Users of an airbag drone must see from outside whether its gas release is armed, and the electronics must know it too. This piece rides on the end of the arming shaft, which makes half a turn; from the shaft's end face, the shaft is 5.9 mm across with a flat 2.4 mm from its axis over the last 3.6 mm, facing down at armed, and the housing begins 4 mm back. The outer cover's wall stands 10.5 mm beyond the end face, with a window 8.6 mm wide round the axis, through which a 2.5 mm hexagon key must find the shaft's socket. A magnetic sensor lies 7.4 mm below the axis, centred 1.3 mm behind the end face, and is to respond to a 2 × 1 mm disc magnet at armed only. Hand loads, outdoors, 300 a year.

One small piece has to be pointer, magnet holder and key guide. Sintered nylon gives that mixed shape without a mould, which 300 a year would hardly repay.

The hub, 8 mm across, has a D-shaped socket 3.6 mm deep with 0.1 mm of play, so it fits the shaft at one angle only. So loose a fit would let it slide off through the window and show nothing, or the wrong state: the hub is bonded to the shaft, with the key's socket kept free of glue, and the magnet is bonded into its hole. The hub stays 0.4 mm clear of the housing. A lobe reaches 5.6 mm from the axis and holds the magnet flush in its end: 1.8 mm above the sensor at armed, and on the far side at safe.

A tube of 5.2 mm runs out to the cover's wall. Its 3.2 mm bore passes the key, which is 2.9 mm over its corners, and a small countersink leads it in. The pointer at the end reaches 3.8 mm from the axis, on the same side as the magnet, and turns in the window with 0.5 mm to spare.

The part in FreeCAD (millimetres):

```python
"""Crank flag. It shows the crank's state in the cover's wall, and leads the key in to its socket. Its hub stands on z = 0; the end face of the crank, which is the arming shaft, lies at z = 3.6, and -x points down at armed."""

import FreeCAD as App
import Part
from FreeCAD import Vector

CRANK_D = 5.9
CRANK_L = 12
CRANK_X = -5.5
CRANK_FLAT = (2.4, 3.6)  # from the axis, and length: it clocks the flag
FLAG_HUB, FLAG_TUBE, FLAG_END, FLAG_POINT, FLAG_LOBE = (8, 4.6), (5.2, 3.2), -28, 3.8, 5.6  # the flag points down at armed, where its magnet stands over the crank's sensor, and up at safe
FLAG_MAGNET = (2, 1)
FLAG_L = CRANK_X - FLAG_END - CRANK_L + CRANK_FLAT[1]
FLAG_MAGNET_AT = Vector(FLAG_MAGNET[1] - FLAG_LOBE, 0, FLAG_HUB[1] / 2)

(hub, hub_l), (outer, bore) = FLAG_HUB, FLAG_TUBE
flag = Part.makeCylinder(hub / 2, hub_l)
lobe = Part.makeBox(FLAG_LOBE, 4, hub_l, Vector(-FLAG_LOBE, -2, 0))
tube = Part.makeCylinder(outer / 2, FLAG_L)

points = [(-FLAG_POINT, 0.4), (-FLAG_POINT, -0.4), (-1.6, -2), (-1.6, 2)]
outline = Part.makePolygon([Vector(x, y, FLAG_L) for x, y in points + points[:1]])
pointer = Part.Face(outline).extrude(Vector(0, 0, -2))
flag = flag.multiFuse([lobe, tube, pointer]).removeSplitter()

flag = flag.cut(Part.makeCylinder(bore / 2, FLAG_L + 2, Vector(0, 0, -1)))
flag = flag.cut(Part.makeCone(bore / 2, bore / 2 + 0.3, 0.3, Vector(0, 0, FLAG_L - 0.3)))

socket = Part.makeCylinder(CRANK_D / 2 + 0.1, CRANK_FLAT[1])
socket = socket.cut(Part.makeBox(2, CRANK_D, CRANK_FLAT[1] + 2, Vector(-CRANK_FLAT[0] - 0.1 - 2, -CRANK_D / 2, -1)))
flag = flag.cut(socket)

flag = flag.cut(Part.makeCylinder(FLAG_MAGNET[0] / 2 + 0.05, FLAG_MAGNET[1], FLAG_MAGNET_AT, Vector(-1, 0, 0)))

result = flag.removeSplitter()
Part.show(result)
```
